Lifting plate of a 1,500 kg lift-and-turn table; 300 a year. Datum: top face and centre, y to the back.

- Slewing ring: standing part 520 to 560 across, seated 2 deep. M6 screws from below on a 540 circle, every 20° except 60° and 120°. It brings 15 kN, up to 150 off centre. Its 600 rim turns 1.5 above.
- Three sleeves at radius 225, at -90°, 30° and 150°: faces 25 below, spigots 56, six M6 on 69, 30° off the radius. Seals 56 x 7 above.
- Two gear cases, same radius, at 65° and 115°: 104 square, faces 16 below, spigots 56, M8 at (±42, ±24). On their front sides are reducer flanges, 100 square, with their tops 18 below; the flanges' screw heads reach forward to y = 134.
- Hub: pilot 195 by 5.5, six M6 on 228. Round it lies a 254 x 279.4 bearing; its outer ring turns, with a gear that meshes with pinions over the sleeves and the 115° case. The 65° case's pinion meshes with the slewing ring.
- The hub's bore, 185, must stay open.
- Threads: M8 x 1 (0, 291); M6 at radius 270, 95°; M5 (-9, 209), (13, 209), and below (23.5, 156).

The load comes in on the slewing ring, some 56 outside the sleeves' centres, and tries to tip each sleeve inward or outward. So the plate is thickest where the sleeves stand: 25 inside a 532 circle. It is 16 at the edge and over the gear cases, where a pocket with 10 mm corners gives them their height. A thick tongue stays between them for the lower M5 thread.

6061-T6 plate keeps a 596 part light and mills fast. The blank is plasma-cut and the underside milled first. All bores and the upper seats are then finished from the top in one set-up, so that the gears' centre distances come from one clamping.

Sleeve and case screws lie in deep counterbores, below the slewing ring that covers some of them. Ring screws come from below, and the thick pad has notches 13 across where it meets their heads. A groove 1.5 deep under the small bearing's outer ring lets it turn freely. The slewing ring's groove centres it on its outer wall.

CAD program (CadQuery, mm):

```python
"""Carrier. The load comes in through the slewing ring at its edge, close to the three sleeves.

z = 0 is the underside of the 16 thick plate: the brief's top face is z = 16, and the pad goes down to z = -9.
"""

import math
import cadquery as cq

CARRIER_PLAY = 0.1
LEAD_IN = 0.5
EDGE_BREAK, FINE_BREAK = 0.5, 0.3  # on edges that a hand meets; the fine one on the ring screws' counterbores
PITCH = {4: 0.7, 5: 0.8, 6: 1, 8: 1.25}
TAP_DRILL = {4: 3.3, 5: 4.2, 6: 5, 8: 6.8}
CLEARANCE = {4: 4.5, 5: 5.5, 6: 6.6, 8: 9}
COUNTERBORE = {4: (7.5, 4.5), 6: (11, 6.5), 8: (14, 8.5)}  # diameter, depth
SCREW_R = 225  # the three sleeves and both gear cases stand on this circle
SCREW_ANGLES = (-90, 30, 150)
LIFT_ANGLE, TURN_ANGLE = 115, 65
OPENING_D = 185
CARRIER_T = 16
CARRIER_D = 596
PAD_D, PAD_T = 532, 9  # the plate is this much thicker inside its edge
PAD_NOTCH = 13  # in the pad's edge, round each counterbore for the slewing ring
POCKET_X, POCKET_Y, POCKET_CORNER, TONGUE_X, TONGUE_Y = 150, 130, 10, 41, 184  # the pad gives way to the gear cases
SPIGOT_D = 56
SLEEVE_BOLT_R = 34.5
SLEEVE_BOLTS = 6
SLEW_BORE = 520
SLEW_SUNK = 2
SLEW_TRACK = 562
SLEW_GAP = 2
SLEW_BOLT_R, SLEW_BOLT_PITCH, SLEW_BOLT_OMITTED = 270, 20, (60, 120)  # no screws over the gear cases
NIPPLE_ANGLE = 95
HOME_R = 291
HUB_PILOT_D = 195
HUB_PILOT_DEEP = 6
HUB_BOLT_R, HUB_BOLTS, HUB_TAP = 114, 6, 15
RELIEF_BORE, RELIEF_D, RELIEF_DEEP = 263, 285, 1.5  # in the carrier, under the bearing's turning ring
CASE_BOLTS = [(x, y) for x in (-42, 42) for y in (-24, 24)]
FOOT_HOLE_Y = 19
FOOT_HOLE_X = 11
BRACKET_X, BRACKET_Y = 2, 190
HOME_SWITCH = (8, 30, 13, 4)  # M8 x 1
CLIP_AT, CLIP_TAP = (35, 156), 13  # the P-clip that holds the switches' lead under the carrier
CLIP_SCREW_X = 11.5


def polar(r, degrees):
    return r * math.cos(math.radians(degrees)), r * math.sin(math.radians(degrees))


def round_about(r, count, start=0, centre=(0, 0)):
    """Places spread evenly on a circle."""
    return [(centre[0] + x, centre[1] + y) for x, y in (polar(r, start + 360 * k / count) for k in range(count))]


def turned(rows):
    """A turned piece about z, from the rows (diameter, z) of its closed half section."""
    points = [(d / 2, z) for d, z in rows]
    return cq.Workplane("XZ").polyline(points).close().revolve(360, (0, 0, 0), (0, 1, 0))


def drilled_deep(size, tapped):
    """Depth of the tap drill under a blind thread."""
    return tapped + 3 * PITCH[size]


def blind_threads(body, size, tapped, plane, places):
    """The body with blind tapped holes that go into a plane."""
    for d, deep in ((size, tapped), (TAP_DRILL[size], drilled_deep(size, tapped))):
        body = body.copyWorkplane(plane).pushPoints(places).hole(d, deep)
    return body


def underside(z):
    """A workplane at the height z that faces down; its y runs along -y."""
    return cq.Workplane(cq.Plane(origin=(0, 0, z), xDir=(1, 0, 0), normal=(0, 0, -1)))


def from_below(places):
    """Places as they lie on an underside workplane."""
    return [(x, -y) for x, y in places]


NUT_PLACES = [polar(SCREW_R, a) for a in SCREW_ANGLES]
DRIVE_PLACES = [polar(SCREW_R, a) for a in (LIFT_ANGLE, TURN_ANGLE)]
CARRIER_SLEEVE_BOLTS = [p for a in SCREW_ANGLES for p in round_about(SLEEVE_BOLT_R, SLEEVE_BOLTS, a + 30, polar(SCREW_R, a))]
CARRIER_CASE_BOLTS = [(x + u, y + v) for x, y in DRIVE_PLACES for u, v in CASE_BOLTS]
SLEW_BOLT_PLACES = [polar(SLEW_BOLT_R, a) for a in range(0, 360, SLEW_BOLT_PITCH) if a not in SLEW_BOLT_OMITTED]
HUB_BOLT_PLACES = round_about(HUB_BOLT_R, HUB_BOLTS)
BRACKET_BOLT_PLACES = [(BRACKET_X + side * FOOT_HOLE_X, BRACKET_Y + FOOT_HOLE_Y) for side in (-1, 1)]
CLIP_BOLT_PLACE = (CLIP_AT[0] - CLIP_SCREW_X, CLIP_AT[1])
HOME_SWITCH_PLACE, NIPPLE_PLACE = (0, HOME_R), polar(SLEW_BOLT_R, NIPPLE_ANGLE)
CARRIER_EDGE = 1
GROOVE_BORE, GROOVE_D = SLEW_BORE - 2, SLEW_TRACK - SLEW_GAP + CARRIER_PLAY
CARRIER_SUNK = {size: COUNTERBORE[size][1] + SLEW_SUNK for size in (6, 8)}  # these screws' heads lie lower than the slewing ring
POCKET_CORNERS = [(POCKET_X, CARRIER_D / 2), (POCKET_X, POCKET_Y), (TONGUE_X, POCKET_Y), (TONGUE_X, TONGUE_Y)]


def ring_groove(bore, outside, z, deep, edge=0):
    """The room of a groove that goes down from the height z, with a lead-in on its outer wall."""
    mouth = [(outside, z - edge), (outside + 2 * edge, z)] if edge else [(outside, z)]
    return turned([(bore, z), (bore, z - deep), (outside, z - deep), *mouth])


# the pad, with its pocket for the gear cases
pocket_outline = [(-x, y) for x, y in POCKET_CORNERS] + POCKET_CORNERS[::-1]
pocket = cq.Sketch().polygon(pocket_outline + pocket_outline[:1]).vertices().fillet(POCKET_CORNER)
pad = (
    cq.Workplane("XY")
    .circle(PAD_D / 2)
    .extrude(-PAD_T)
    .cut(cq.Workplane("XY").placeSketch(pocket).extrude(-PAD_T))
)

# the plate
plate = cq.Workplane("XY").circle(CARRIER_D / 2).extrude(CARRIER_T).edges("%CIRCLE").chamfer(CARRIER_EDGE)

# the hub's pilot recess and the opening under it
pilot_floor = CARRIER_T - HUB_PILOT_DEEP
opening = turned(
    [
        (0, CARRIER_T),
        (HUB_PILOT_D + 2 * LEAD_IN, CARRIER_T),
        (HUB_PILOT_D, CARRIER_T - LEAD_IN),
        (HUB_PILOT_D, pilot_floor),
        (OPENING_D + 2 * EDGE_BREAK, pilot_floor),
        (OPENING_D, pilot_floor - EDGE_BREAK),
        (OPENING_D, -PAD_T),
        (0, -PAD_T),
    ]
)

carrier = (
    plate.union(pad)
    .cut(opening)
    .faces("<Z")
    .edges()
    .chamfer(EDGE_BREAK)
    .cut(ring_groove(RELIEF_BORE, RELIEF_D, CARRIER_T, RELIEF_DEEP))
    .cut(ring_groove(GROOVE_BORE, GROOVE_D, CARRIER_T, SLEW_SUNK, LEAD_IN))
)

# holes from the top
top = cq.Workplane("XY", origin=(0, 0, CARRIER_T))
carrier = blind_threads(carrier, 6, HUB_TAP, top, HUB_BOLT_PLACES)
carrier = carrier.copyWorkplane(top).pushPoints(NUT_PLACES).cskHole(SPIGOT_D, SPIGOT_D + 2 * LEAD_IN, 90)
for size, places in ((6, CARRIER_SLEEVE_BOLTS), (8, CARRIER_CASE_BOLTS)):
    carrier = (
        carrier.copyWorkplane(top)
        .pushPoints(places)
        .cboreHole(CLEARANCE[size], COUNTERBORE[size][0], CARRIER_SUNK[size])
    )
for size, places in ((5, BRACKET_BOLT_PLACES), (6, [NIPPLE_PLACE]), (HOME_SWITCH[0], [HOME_SWITCH_PLACE])):
    carrier = carrier.copyWorkplane(top).pushPoints(places).hole(size)

# holes from below
carrier = blind_threads(carrier, 5, CLIP_TAP, underside(-PAD_T), from_below([CLIP_BOLT_PLACE]))
for z, places in ((-PAD_T, NUT_PLACES), (0, DRIVE_PLACES)):
    carrier = (
        carrier.copyWorkplane(underside(z))
        .pushPoints(from_below(places))
        .cskHole(SPIGOT_D, SPIGOT_D + 2 * LEAD_IN, 90)
    )
carrier = (
    carrier.copyWorkplane(underside(-PAD_T))
    .pushPoints(from_below(SLEW_BOLT_PLACES))
    .cskHole(PAD_NOTCH, PAD_NOTCH + 2 * EDGE_BREAK, 90, PAD_T)
    .copyWorkplane(underside(0))
    .pushPoints(from_below(SLEW_BOLT_PLACES))
    .cskHole(COUNTERBORE[6][0], COUNTERBORE[6][0] + 2 * FINE_BREAK, 90, COUNTERBORE[6][1])
    .copyWorkplane(underside(0))
    .pushPoints(from_below(SLEW_BOLT_PLACES))
    .hole(CLEARANCE[6])
)

result = carrier
```
